Design the part that fixes a 45 mm wide aluminium rail to a customer's table. Four go on each rail, two a side.

- Datum: the table top and the rail's side face.
- The rail's underside must stand 2 mm above the table, because a motor on the rail hangs lower than the rail does.
- Rail slot: 5.6 mm opening, centred 13 mm above the rail's underside, for M5 square nuts.
- Table: M6 bolts, tightened from above.
- Load: 100 N down and 40 N along the rail, reversing.
- Room: a sensor vane passes beside the rail, 22 mm above the table. Along the rail 90 mm is free, and outward 30 mm.
- Indoor use, 1,600 a year.

An angle does this job, and at 1,600 a year a 6063 extrusion gives it for a saw cut and four drilled holes. The piece is 80 mm long and 20 mm high, so it passes under the vane.

The weight shouldn't hang on friction in the slot. A toe, 2 mm thick, therefore reaches 4 mm under the rail. The rail stands on it, and the same toe sets the 2 mm lift without shims.

The upright leg is 4 mm thick and has two 5.5 mm holes, 42 mm apart and 15 mm above the table, in line with the slot. The sole is 5 mm thick and reaches 21 mm out. Its two 6.6 mm holes are 62 mm apart, outside the slot screws, so that a key reaches the M6 bolts from above. A 1.5 mm radius fills the inner corner.

CAD program (CadQuery, mm):

```python
"""Foot."""

import cadquery as cq

LIFT = 2                        # the feet hold the profiles off the table
CLEARANCE = {3: 3.4, 4: 4.5, 5: 5.5}
LEAD_IN = 0.5
SIDE_SLOT_Z = 13
FOOT_L, FOOT_W, FOOT_H, FOOT_LEG, FOOT_SOLE, FOOT_R = 80, 21, 20, 4, 5, 1.5
FOOT_TOE = 4                    # the profile stands on it
FOOT_SCREW_SPAN = 42
FOOT_HOLE_D, FOOT_HOLE_SPAN, FOOT_HOLE_Y = 6.6, 62, 14
SIDES = (-1, 1)


def foot_section():
    """x out from the profile's side, y up from the table."""
    return cq.Workplane("YZ").polyline([
        (-FOOT_TOE, 0), (FOOT_W, 0), (FOOT_W, FOOT_SOLE), (FOOT_LEG, FOOT_SOLE),
        (FOOT_LEG, FOOT_H), (0, FOOT_H), (0, LIFT), (-FOOT_TOE, LIFT),
    ]).close()


foot = (
    foot_section()
    .extrude(FOOT_L / 2, both=True)
    .edges(cq.selectors.NearestToPointSelector((0, FOOT_LEG, FOOT_SOLE)))
    .fillet(FOOT_R)
    .faces("<Y or >Y or >Z")
    .edges("|X")
    .fillet(LEAD_IN)
)

screw_holes = (
    cq.Workplane("XZ", origin=(0, FOOT_LEG, LIFT + SIDE_SLOT_Z))
    .pushPoints([(s * FOOT_SCREW_SPAN / 2, 0) for s in SIDES])
    .circle(CLEARANCE[5] / 2)
    .extrude(FOOT_LEG)
)
sole_holes = (
    cq.Workplane("XY")
    .pushPoints([(s * FOOT_HOLE_SPAN / 2, FOOT_HOLE_Y) for s in SIDES])
    .circle(FOOT_HOLE_D / 2)
    .extrude(FOOT_SOLE)
)

result = foot.cut(screw_holes).cut(sole_holes)
```
